This is the fixed left half of a small aircraft's V-tail, which carries a moving surface and the servo that drives it. Measure u outward along the panel; stations are mm behind the nose.

- Root joint at u = 26: symmetrical section, 11% thick, station 938 to 1,070. Tip at u = 278.
- Two 4 mm rods from the root, at stations 970 and 1,008, reach u = 65.
- Moving surface: its hinge line crosses station 1,023 at u = 0 and sweeps back 15°. It lies from 47 to 237 along that line, on a 2 mm rod, with a nose radius of 4.6 inboard and 3.3 outboard. Travel is 28° up and 20° down.
- Servo: 8 thick, on a cover 47 × 37 × 1.5 with two M2.5 screws 39 apart. The cover lies from 60 to 107 along the hinge line; its middle is 44 ahead of the hinge, its inner face 5 below mid-plane.
- Air load: 5 N at 18 m/s.
- 120 a year, for outdoor use.

The panel combines a thin tapered airfoil, a curved cove, rod sockets and a servo bay. Printed in PA12 powder it is one piece. It lies flat in the printer, so the layers run along the span, the way it bends.

The skin is 0.85 mm thick. The inside is hollow and open at the root, where loose powder gets out. Material stays where load enters: webs 6.4 mm wide round the two rods, a frame round the servo bay, and a 1 mm web ahead of the hinge.

The 5 N load acts about 105 mm from the joint. Shared by two 4 mm rods, that is 525 / 2 / 6.3 = 42 MPa in each. Their bores are 4.2 mm, for glue.

The cove follows the moving surface's nose at 0.55 mm, with 0.7 mm at the ends, so the gap stays narrow through the travel. The cover sits in a recess with 0.4 mm round it, and its screws enter threaded inserts.

The model, in CadQuery:

```python
"""Left tail panel, drawn as a right one and mirrored: x is -u, y is minus the station, and z points up from the panel's mid-plane."""

import math
import cadquery as cq

UPPER, LOWER = (1, -1)
CLEAR = {2: 2.2, 2.5: 2.9, 3: 3.4, 4: 4.5}  # clearance holes by thread
INSERT_LENGTH = {2: 4, 2.5: 4, 3: 4, 4: 6}
CAMBER_AT = 0.4
END_GAP = 0.7
HINGE_D = 2
LINK = 50
SERVO_CASE = (21, 23.5, 8)
SERVO_OFFSET = 6
COVER_X = (-35, 12)
COVER_WIDTH = 37
COVER_SCREWS = (-31, 8)
TAIL_SERVO_DROP = 1
TAIL_LEADING = [(0, 927), (200, 1011), (226, 1022), (237, 1028), (251, 1039), (261, 1050), (268, 1063), (275, 1082), (278, 1096)]
TAIL_TRAILING = [(0, 1064.5), (278, 1121)]
TAIL_FOIL, TAIL_WALL, TAIL_STUB, TAIL_SPAN = (0.11, 0, 0.45), 0.85, 26, TAIL_LEADING[-1][0]
TAIL_RODS, TAIL_ROD_D, TAIL_ROD_SPAN = (970, 1008), 4, (5, 65)
TAIL_HINGE, TAIL_HINGE_SWEEP, TAIL_HORN, RUDDERVATOR_ENDS, TAIL_HINGE_ROD = 1023, 15, 95, (-48, 142), (-64, 148)


def through(rows, at):
    """The values at a place on smooth curves that pass through the rows and never overshoot them."""
    steps = [b[0] - a[0] for a, b in zip(rows, rows[1:])]
    rates = [[(v - u) / h for u, v in zip(a[1:], b[1:])] for a, b, h in zip(rows, rows[1:], steps)]
    between = [[3 * (g + h) * p * q / ((2 * g + h) * p + (g + 2 * h) * q) if p * q > 0 else 0 for p, q in zip(a, b)] for a, b, g, h in zip(rates, rates[1:], steps, steps[1:])]
    slopes = [rates[0], *between, rates[-1]]
    k = min(max(sum(r[0] <= at for r in rows) - 1, 0), len(steps) - 1)
    t, h = (at - rows[k][0]) / steps[k], steps[k]
    return [(1 + 2 * t) * (1 - t) ** 2 * a + t * (1 - t) ** 2 * h * p + t * t * (3 - 2 * t) * b + t * t * (t - 1) * h * q
            for a, b, p, q in zip(rows[k][1:], rows[k + 1][1:], slopes[k], slopes[k + 1])]


def polar(radius, angle):
    return radius * math.cos(math.radians(angle)), radius * math.sin(math.radians(angle))


def foil_point(u, chord, half, foil):
    """Distance behind the nose and height of a NACA four-digit section; u squared is the share of the chord."""
    thick, camber, edge = foil
    f = u * u
    swell = 5 * thick * (0.2969 * u - 0.126 * f - 0.3516 * f ** 2 + 0.2843 * f ** 3 - 0.1036 * f ** 4)
    mean = camber * (1 - ((f - CAMBER_AT) / (CAMBER_AT if f < CAMBER_AT else 1 - CAMBER_AT)) ** 2)
    return chord * f, chord * (mean + half * swell) + half * edge * f


def foil_arc(x, lead, trail, half, foil, inset=0, reach=1):
    """One face of an airfoil, from its nose back to a share of the chord, drawn in by inset."""
    chord, points = trail - lead, []
    for u in (k / 14 * math.sqrt(reach) for k in range(15)):
        (back, z), (back_0, z_0), (back_1, z_1) = (foil_point(v, chord, half, foil) for v in (u, u - 1e-4, u + 1e-4))
        sink = inset * (back_1 - back_0) / math.hypot(back_1 - back_0, z_1 - z_0)
        points.append(cq.Vector(x, -(lead + back + inset * (1 - u) ** 3), z - half * (min(sink, 0.7 * abs(z)) if u < 0.5 else sink)))
    return cq.Edge.makeSpline(points, parameters=list(range(15)))


def foil_section(x, lead, trail, foil, inset=0, reach=1):
    top, bottom = (foil_arc(x, lead, trail, half, foil, inset, reach) for half in (UPPER, LOWER))
    return cq.Wire.assembleEdges([top, cq.Edge.makeLine(top.endPoint(), bottom.endPoint()), bottom])


def leading(rows, x, inset=0):
    """The station of a leading edge; where it sweeps round, a wall's inside lies further back."""
    return through(rows, x)[0] + inset * (math.hypot(1, through(rows, x + 0.5)[0] - through(rows, x - 0.5)[0]) - 1)


def toward_tip(start, end, count=30):
    """Places for sections, ever closer as the tip rounds off."""
    return [end - (end - start) * (0.96 * (1 - k / count) ** 2.6 + 0.04 * (1 - k / count)) for k in range(count + 1)]


def tail_section(u, inset=0):
    return foil_section(u, leading(TAIL_LEADING, u, inset), through(TAIL_TRAILING, u)[0], TAIL_FOIL, inset, 0.88 if inset else 1)


def tail_hinge():
    """A ruddervator's hinge at its horn, in the panel's frame."""
    return cq.Location((0, -TAIL_HINGE, 0), (0, 0, 1), -TAIL_HINGE_SWEEP) * cq.Location((TAIL_HORN, 0, 0))


def servo_axis(drop):
    """A surface servo's output, from the hinge: one link's length ahead of it."""
    return cq.Location((0, math.sqrt(LINK ** 2 - drop ** 2), -drop))


def cover_place(drop):
    """The middle of a servo cover's inner face, from the hinge."""
    return servo_axis(drop) * cq.Location((0, -SERVO_OFFSET, -SERVO_CASE[2] / 2))


def ruddervator_size(x):
    """Nose radius and chord of a ruddervator at a place along its hinge."""
    at_x, at_y, _ = (tail_hinge() * cq.Location((x, 0, 0))).toTuple()[0]
    lead, trail = leading(TAIL_LEADING, at_x), through(TAIL_TRAILING, at_x)[0]
    nose = foil_point(math.sqrt((-at_y - lead) / (trail - lead)), trail - lead, UPPER, TAIL_FOIL)[1]
    sweep = (TAIL_TRAILING[1][1] - TAIL_TRAILING[0][1]) / TAIL_SPAN
    along, aside = polar(1, TAIL_HINGE_SWEEP)
    return nose, (trail + at_y) / (along + aside * sweep)


TAIL_COVER = tail_hinge() * cover_place(TAIL_SERVO_DROP)


def slab(x0, x1, y0, y1, z0, z1, at=cq.Location()):
    """A box between limits."""
    corner = at * cq.Location((x0, y0, z0))
    return cq.Workplane(cq.Plane(corner)).box(x1 - x0, y1 - y0, z1 - z0, centered=False)


def post(places, d, z0, z1, at):
    """Cylinders along z at places on the x axis."""
    base = at * cq.Location((0, 0, z0))
    return cq.Workplane(cq.Plane(base)).pushPoints([(x, 0) for x in places]).circle(d / 2).extrude(z1 - z0)


def servo_bay(cover):
    """The window, the cover's recess and the insert seats of a servo bay."""
    recess = slab(COVER_X[0] - 0.4, COVER_X[1] + 0.4, -COVER_WIDTH / 2 - 0.4, COVER_WIDTH / 2 + 0.4, -6, 0, cover).edges("|Z").fillet(3)
    window = slab(COVER_SCREWS[0] + 4.2, COVER_SCREWS[1] - 4.2, -COVER_WIDTH / 2 + 0.8, COVER_WIDTH / 2 - 0.8, -1, SERVO_CASE[2] + 0.4, cover)
    return (
        recess.union(window)
        .union(post(COVER_SCREWS, 3.5, -1, INSERT_LENGTH[2.5], cover))
        .union(post(COVER_SCREWS, CLEAR[2.5], 0, INSERT_LENGTH[2.5] + 1.5, cover))
    )


def servo_seat(cover):
    """The frame and the two bosses that a servo bay is cut from."""
    frame = slab(COVER_X[0] - 3, COVER_X[1] + 3, -COVER_WIDTH / 2 - 2.5, COVER_WIDTH / 2 + 2.5, -5, 2, cover)
    return frame.union(post(COVER_SCREWS, 7.6, 0, 5, cover))


def rod_webs(start, end):
    return [slab(start, end, -station - 3.2, -station + 3.2, -12, 12) for station in TAIL_RODS]


def ruddervator_room(grow):
    """The cove and the cut-out that a ruddervator swings in, in the panel's frame."""
    sections = []
    for x in (RUDDERVATOR_ENDS[0] - END_GAP - grow, RUDDERVATOR_ENDS[1] + END_GAP + grow):
        nose = ruddervator_size(x)[0]
        r, lip = nose + 0.55 + grow, 0.7 * nose + grow
        z = math.sqrt(r * r - lip * lip)
        section = (
            cq.Workplane("YZ", origin=(x, 0, 0))
            .moveTo(lip, -z)
            .threePointArc((r, 0), (lip, z))
            .lineTo(lip, 12)
            .lineTo(-70, 12)
            .lineTo(-70, -12)
            .lineTo(lip, -12)
            .close()
        )
        sections.append(section.val())
    return cq.Workplane(obj=cq.Solid.makeLoft(sections, True).moved(tail_hinge()))


def make_right_tail_panel():
    """Drawn flat, with x along its span."""
    root = TAIL_STUB + 0.1
    hinge = tail_hinge()
    room = (
        cq.Workplane(obj=cq.Solid.makeLoft([tail_section(u, TAIL_WALL) for u in toward_tip(root - 1, TAIL_SPAN - 12)]))
        .cut(ruddervator_room(1.2))
        .cut(slab(RUDDERVATOR_ENDS[1], 200, -70, 6, -12, 12, hinge))
        .cut(slab(-90, RUDDERVATOR_ENDS[0], -70, 2.5, -12, 12, hinge))
    )
    for web in rod_webs(root - 2, TAIL_ROD_SPAN[1] + 1.5):
        room = room.cut(web)
    room = (
        room.cut(servo_seat(TAIL_COVER))
        .cut(slab(24, RUDDERVATOR_ENDS[1] - 14, 30, 31, -12, 12, hinge))
    )

    rod_bores = (
        cq.Workplane("YZ")
        .pushPoints([(-station, 0) for station in TAIL_RODS])
        .circle((TAIL_ROD_D + 0.2) / 2)
        .extrude(TAIL_ROD_SPAN[1] + 0.3)
    )
    hinge_bore = (
        cq.Workplane(cq.Plane(hinge * cq.Location((-TAIL_HORN, 0, 0), (0, 1, 0), 90)))
        .circle((HINGE_D + 0.2) / 2)
        .extrude(TAIL_HORN + TAIL_HINGE_ROD[1])
    )
    return (
        cq.Workplane(obj=cq.Solid.makeLoft([tail_section(u) for u in toward_tip(root, TAIL_SPAN)]))
        .cut(room)
        .cut(ruddervator_room(0))
        .cut(servo_bay(TAIL_COVER))
        .cut(rod_bores)
        .cut(hinge_bore)
    )


piece = make_right_tail_panel()

result = piece.mirror("YZ")
```
